- Needed: 200,000 a year of the fixed hub at the top of an umbrella's shaft, from which sixteen ribs hang at equal angles.
- Datum: the plane of the ribs' pivots. They turn on a ring of 1.0 mm wire, 12 mm in radius to its middle, which the hub must hold.
- Ribs: 2.5 mm wide and 2.3 mm high, reaching 1.5 mm behind the wire. They swing from 10° below level to almost straight down.
- Shaft: steel tube of 8 mm, ending 28 mm above the datum.
- A sliding runner strikes the hub from below at each opening. Its end is 13 mm across and must stop 35 mm under the datum.
- Clear film lies on top, is clamped there round the shaft, and folds down over the hub's edge when the umbrella is closed.
- Pull of the ribs: about 40 N down the shaft. Outdoor use.

The hub has to carry wire, ribs and the runner's blow without rusting, so I mould it in acetal. Its bore is 8.2 mm at the top and widens to 8.9 mm at the sleeve's foot, so that it leaves the mould's core. A 2.5 mm cross hole through sleeve and shaft takes a pin, 14 mm below the datum.

The rim is 27.2 mm across. Its sixteen slots are 2.75 mm wide and go 2.2 mm behind the wire. A rib's end sweeps a radius of 1.9 mm there, so it turns freely. The wire lies in a 1.2 mm groove, and its twisted ends lie in a pocket under the rim, away from the film.

A sleeve reaches down 35 mm and is itself the stop, 13 mm across like the runner that meets it. A hollow between sleeve and rim keeps the walls more even. The top is only 2.2 mm above the datum, with its edge rounded by 1.4 mm, because the film folds over it.

CAD program (FreeCAD, mm):

```python
"""Notch. Its sleeve is the stop for the upper runner."""

from math import cos, radians, sin, tan

import FreeCAD as App
import Part
from FreeCAD import Vector

RIBS = 16
PITCH = 360 / RIBS
DRAFT = 0.6
SEAT_BORE = 8.2
NOTCH_PIN_D = 2.5
NOTCH_PIN_Z = 733
PLAY = 0.2  # by which the pocket is cut wider than its tooth
NOTCH_Z, NOTCH_R = 747, 12
HUB_HALF, HUB_LIP = 3, 1.6
NOTCH_TOP, NOTCH_SHOULDER, NOTCH_HOLLOW = 2.2, 1.4, 17  # low and round, since the film folds over it
TIE_D = 1
GROOVE_W = 1.2
NOTCH_SLOT = (2.75, 2.2)
STOP_Z, STOP_D = 712, 13


def lean(height):
    return abs(height) * tan(radians(DRAFT))


def polygon(points):
    return Part.makePolygon([Vector(x, 0, z) for x, z in points]).Edges


foot, bore, out = STOP_Z - NOTCH_Z, SEAT_BORE / 2, NOTCH_R + HUB_LIP
root, (width, depth) = NOTCH_R - TIE_D / 2, NOTCH_SLOT
tooth = out * radians(PITCH) - width
sleeve = [(bore + lean(foot), foot), (STOP_D / 2, foot), (STOP_D / 2 + lean(foot), 0), (NOTCH_HOLLOW / 2, 0), (NOTCH_HOLLOW / 2, -HUB_HALF)]
rim = [(out, -HUB_HALF), (out, -GROOVE_W / 2), (root, -GROOVE_W / 2), (root, GROOVE_W / 2), (out, GROOVE_W / 2)]

# A rim on the sleeve: sixteen slots, a groove for the tie wire, and a pocket below for its twist.
x, z = out - NOTCH_SHOULDER, NOTCH_TOP - NOTCH_SHOULDER
shoulder = Part.Arc(
    Vector(out, 0, z),
    Vector(x + NOTCH_SHOULDER * cos(radians(45)), 0, z + NOTCH_SHOULDER * sin(radians(45))),
    Vector(x, 0, NOTCH_TOP),
).toShape()
profile = Part.Wire(
    polygon([*sleeve, *rim, (out, z)])
    + [shoulder]
    + polygon([(x, NOTCH_TOP), (bore, NOTCH_TOP), (bore, -HUB_HALF), sleeve[0]])
)
body = Part.Face(profile).revolve(Vector(0, 0, 0), Vector(0, 0, 1), 360)

slot_length = depth + 2 * HUB_LIP
slot = Part.makeBox(slot_length, width, 2 * HUB_HALF, Vector(NOTCH_R - depth, -width / 2, -HUB_HALF))
slots = [slot.rotated(Vector(0, 0, 0), Vector(0, 0, 1), (i + 0.5) * PITCH) for i in range(RIBS)]

# a narrow tooth loses its whole flange
pocket = Part.makeBox(
    2 * HUB_LIP,
    tooth + PLAY,
    HUB_HALF,
    Vector(-root - 2 * HUB_LIP, -(tooth + PLAY) / 2, -HUB_HALF),
)

pin = Part.makeCylinder(NOTCH_PIN_D / 2, 2 * out, Vector(0, -out, NOTCH_PIN_Z - NOTCH_Z), Vector(0, 1, 0))

result = body.cut(slots).cut(pocket).cut(pin).removeSplitter()
Part.show(result)
```
